Part: housing for a motor controller on a drone's arm, under the propeller. It holds the controller, keeps spray out and gets rid of about 50 W in hover.

Datum is the axis of the arm, a 36 mm carbon tube; x points to the motor, z up. The controller is a potted board, 76 × 34 mm and 16.6 mm high with its motor plug, with a flat hot underside. Its contact block, 38 × 30 mm, is centred at x = −18 over a slot in the tube's top, 28 × 14 mm, where the leads come up. A rubber frame, compressed to 3 mm at the tube's crest, seals round that slot.

The lid seats at z = 34, measures 104.7 × 44.7 mm over its lip, has its roof inside at z = 40.2, and M3 screws at x ±46, y ±16. Two straps under the tube pull with M3 screws at x ±46, y ±23.5. Three 4 mm motor leads leave toward +x at z ≈ 29. The lock sleeve can slide up to x = −69, and the motor starts at x = 55.

We need 4,000 a year.

The heat decides the material. The controller is bonded flat to a metal floor, whose heat runs out into walls that stand in the propeller's wash, so the case is A380, die-cast, with bosses, walls, fins and saddle in one shot.

With plain walls it runs too hot. The lid covers the floor and the skirt shelters its underside, so it is mostly the outer walls and bosses that cool, about 0.008 m². At some 70 W/m²K in a wash of 9 m/s, 50 W warms them by 50 / (70 × 0.008) ≈ 90 K: about 125 °C on a 35 °C day, where a controller's capacitors commonly bear 105 °C. So each long wall has 13 upright fins between the strap bosses, 2 mm thick where the die parts, 5.5 mm deep and 23 mm high, at 6 mm pitch. They add 26 × 2 × 5.5 × 23 mm², or 0.0066 m², for 15 g, and bring the rise down to 50 / (70 × 0.0146) ≈ 49 K. The walls then reach about 84 °C, which leaves the capacitors 21 K.

The height is tight. Tube crest at 18 plus 3 mm of seal puts the floor's underside at z = 21. With 2 mm of metal the board lies at 23 and its plug reaches 39.6, 0.6 mm under the lid. The tray is 104 × 44 mm to suit the lid, with walls of about 2 mm.

Below the floor a skirt runs down to z = 11. Its two end walls are cut to the tube's radius, and the case rides on them. Four bosses reach down to z = 1 for the strap screws, and four inside take the lid's. The floor has a 28 × 14 mm slot for the arm's leads and a 3.2 mm drain near the outer end. A notch in the outer wall, 13.5 mm wide, lets the three motor leads out. It is 8 mm high and the leads fill only a third of it, so without a filling about 74 mm² stays open and spray gets in. Once the leads lie in it, it is therefore filled up to the rim with silicone, of a neutral-curing kind that doesn't corrode copper. The drain close by is kept clear.

It parts under the floor, so both sides draw freely. Threads and drain are cut in a jig.

The model, in CadQuery:

```python
"""Controller case."""

import math
import cadquery as cq

DRAFT = 1.5
DIE_DRAFT = 2
PITCH = {2.5: 0.45, 3: 0.5, 4: 0.7, 5: 0.8, 6: 1}
PHASE_LEAD_D = 4
TUBE_D = 36
MOUNT_GAP = 1
CASE_L = 104
CASE_W = 44
CASE_WALL = 2
CASE_SKIRT = 11
CASE_FLOOR = 21
CASE_RIM = 34
CASE_FINS = (13, 6, 2, 5.5)  # on each long wall: how many, pitch, thick, deep
STRAP_AT = (46, 23.5)
LID_SCREW = (46, 16)
LID_BOSS = 10
LEAD_SLOT_X, LEAD_SLOT, CASE_DRAIN = -18, (28, 14), (44, -6)


def tan(degrees):
    return math.tan(math.radians(degrees))


def corners(x, y):
    return [(-x, -y), (x, -y), (x, y), (-x, y)]


def slab(w, h, z0, z1, at=((0, 0),), r=0, draft=DRAFT):
    """Blocks, w x h at z0, that narrow toward z1 by their draft."""
    up = 1 if z1 > z0 else -1
    sketch = cq.Sketch().push([(x, up * y) for x, y in at]).rect(w, h).reset()
    if r:
        sketch = sketch.vertices().fillet(r).reset()
    plane = cq.Plane(origin=(0, 0, z0), xDir=(1, 0, 0), normal=(0, 0, up))
    return cq.Workplane(plane).placeSketch(sketch).extrude(abs(z1 - z0), taper=draft)


def tapped_hole(at, up, tap, depth, thread):
    """What a tapped hole takes away, with the drill's point; the thread at its major diameter."""
    d = round(tap - PITCH[tap], 1)
    plane = cq.Plane(origin=at, xDir=(1, 0, 0), normal=(0, 0, up))
    point = cq.Solid.makeCone(d / 2, 0, 0.3 * d, cq.Vector(at[0], at[1], at[2] + up * depth), cq.Vector(0, 0, up))
    return (
        cq.Workplane(plane).circle(d / 2).extrude(depth)
        .union(cq.Workplane(plane).circle(tap / 2).extrude(thread))
        .union(cq.Workplane(obj=point))
    )


def make_controller_case():
    """A tray that rides on the tube and cools the controller."""
    fins, pitch, thick, deep = CASE_FINS
    fins_at = [((k - fins // 2) * pitch, 0) for k in range(fins)]
    inner_l = CASE_L - 2 * CASE_WALL - 0.4
    inner_w = CASE_W - 2 * CASE_WALL - 0.4

    case = slab(CASE_L, CASE_W, CASE_FLOOR, CASE_RIM, r=4).union(slab(CASE_L, CASE_W, CASE_FLOOR, CASE_SKIRT, r=4))
    for z in (CASE_RIM, CASE_SKIRT):
        case = case.union(slab(thick, CASE_W + 2 * deep, CASE_FLOOR, z, fins_at))  # bars right across; the hollows leave their ends as fins
    case = case.cut(slab(inner_l, inner_w, CASE_RIM, CASE_FLOOR + CASE_WALL, r=2.5, draft=DIE_DRAFT))
    case = case.cut(slab(inner_l, inner_w, CASE_SKIRT, CASE_FLOOR, r=2.5, draft=DIE_DRAFT))

    # strap and lid bosses
    boss_h = CASE_FLOOR - MOUNT_GAP
    for x, y in corners(*STRAP_AT):
        boss = cq.Solid.makeCone(4.3, 4.3 - boss_h * tan(DRAFT), boss_h, cq.Vector(x, y, CASE_FLOOR), cq.Vector(0, 0, -1))
        case = case.union(cq.Workplane(obj=boss))
    case = case.union(slab(LID_BOSS, LID_BOSS, CASE_FLOOR + 1, CASE_RIM, corners(*LID_SCREW), 3, DIE_DRAFT))

    # tube seat
    case = case.cut(cq.Workplane("YZ").circle(TUBE_D / 2).extrude(100, both=True))

    # lead slot, wider toward the rim
    grow = (CASE_RIM - CASE_FLOOR) * tan(3)
    case = case.cut(slab(LEAD_SLOT[0] + 2 * grow, LEAD_SLOT[1] + 2 * grow, CASE_RIM, CASE_FLOOR, [(LEAD_SLOT_X, 0)], 5 + grow, 3))

    # the motor leads' notch, filled with silicone round them
    grow = 8 * tan(3)
    case = case.cut(slab(10 + 2 * grow, 3 * PHASE_LEAD_D + 1.5 + 2 * grow, CASE_RIM, CASE_RIM - 8, [(CASE_L / 2, 0)], draft=3))

    # drilled holes
    for at in corners(*STRAP_AT):
        case = case.cut(tapped_hole((*at, MOUNT_GAP), 1, 3, 9, 7.5))
    for at in corners(*LID_SCREW):
        case = case.cut(tapped_hole((*at, CASE_RIM), -1, 3, 8.5, 7))
    drain = cq.Workplane("XY", origin=(*CASE_DRAIN, CASE_FLOOR - 1)).circle(1.6).extrude(CASE_WALL + 2)
    return case.cut(drain)


result = make_controller_case()
```
